- Holds one end of a pivot pin in a warehouse robot whose frame hangs on rocking arms.
- Datum: the pin's axis, and the bearing's face towards the arm (z 0, with the seat on the far side).
- Bearing: sealed 6004, 42 mm outside, 12 mm wide, pressed on the pin. The pin ends flush with its far face.
- Floor: a steel plate, 8 mm thick, its top 29.5 mm below the axis. It has M6 threads 33.5 mm to each side of the axis and a 6 mm dowel that stands 8 mm proud, 20 mm to one side, all at 7.5 mm from z 0.
- Load: up to 2 kN, which pulls the seat up off the floor. The arm rocks 3.2 degrees each way.
- Two seats share a pin and must not squeeze its bearings endways.
- 1,200 are needed a year, for dry indoor use.

The pin pushes the seat upwards, so the walls beside the bearing work in tension and the foot hangs on its two screws.

I cut the outline from 15 mm mild steel with a laser, leaving stock on the foot. Foot and bore are then milled together, which holds the 29.5 mm between them. The body is 54 mm wide, with 6 mm of wall each side of the bore. With the lip behind, about 200 mm² carries 2 kN at 10 MPa. The foot is 80 mm long and 12 mm high, so the screw heads sit beside the body.

The bore is 42.01 mm, a slip fit, because the inner ring is the pressed one. It is 12.15 mm deep, and those 0.15 mm keep two seats from squeezing the bearings. A lip with a 36 mm hole stops the outer ring. The dowel hole is reamed in a jig that holds the seat by its bore.

The part in CadQuery (millimetres):

```python
"""Bearing seat."""

import cadquery as cq

SIDES = (-1, 1)
CLEAR = {3: 3.4, 4: 4.5, 5: 5.5, 6: 6.6, 8: 9.0}
SLIP = 0.01
LEAD_IN = 0.5
WHEEL_D = 125
AXLE_Z = WHEEL_D / 2
FLOOR_Z = 25
FLOOR_T = 8
FLOOR_TOP = FLOOR_Z + FLOOR_T
PIVOT_Z = AXLE_Z
SEAT_T, SEAT_W, SEAT_FOOT, SEAT_FOOT_H, SEAT_SCREW, SEAT_RELIEF, SEAT_FLOAT = 15, 54, 80, 12, 33.5, 36, 0.15
SEAT_DOWEL, SEAT_DOWEL_X = (6, 16), 20
BEARINGS = {"6201": (12, 32, 10), "6004": (20, 42, 12), "6005": (25, 47, 12), "51103": (17, 30, 9)}
PIVOT_BORE = (BEARINGS["6004"][1] + SLIP, BEARINGS["6004"][2] + SEAT_FLOAT)

SEAT_BASE = FLOOR_TOP - PIVOT_Z
SEAT_OUTLINE = [(-SEAT_FOOT / 2, SEAT_BASE), (SEAT_FOOT / 2, SEAT_BASE), (SEAT_FOOT / 2, SEAT_BASE + SEAT_FOOT_H), (SEAT_W / 2, SEAT_BASE + SEAT_FOOT_H), (SEAT_W / 2, SEAT_W / 2)]
SEAT_OUTLINE += [(-x, y) for x, y in reversed(SEAT_OUTLINE[2:])]
SEAT_DOWEL_HOLE = (SEAT_DOWEL[0] + 0.02, SEAT_DOWEL[1] - FLOOR_T + 2)

block = (
    cq.Workplane("XY")
    .polyline(SEAT_OUTLINE)
    .close()
    .extrude(-SEAT_T)
    .edges("|Z")
    .edges(">>Y[1]")
    .fillet(1)
    .edges("|Z")
    .edges(">Y")
    .fillet(20)
)

# Bearing bore with a chamfered mouth, and the relief behind it
block = (
    block.copyWorkplane(cq.Workplane("XY"))
    .circle(PIVOT_BORE[0] / 2)
    .cutBlind(-PIVOT_BORE[1])
    .faces(">Z")
    .edges(cq.selectors.RadiusNthSelector(-1))
    .chamfer(LEAD_IN)
    .copyWorkplane(cq.Workplane("XY"))
    .circle(SEAT_RELIEF / 2)
    .cutBlind(-SEAT_T)
)

# Screw holes down through the feet
block = (
    block.copyWorkplane(cq.Workplane("XZ", origin=(0, SEAT_BASE + SEAT_FOOT_H, -SEAT_T / 2)))
    .pushPoints([(s * SEAT_SCREW, 0) for s in SIDES])
    .circle(CLEAR[6] / 2)
    .cutBlind(SEAT_FOOT_H)
)

# Dowel hole up from the base, with a chamfered mouth
block = (
    block.copyWorkplane(cq.Workplane("XZ", origin=(SEAT_DOWEL_X, SEAT_BASE, -SEAT_T / 2)))
    .circle(SEAT_DOWEL_HOLE[0] / 2)
    .cutBlind(-SEAT_DOWEL_HOLE[1])
    .faces("<Y")
    .edges(cq.selectors.RadiusNthSelector(0))
    .chamfer(LEAD_IN)
)

result = block
```
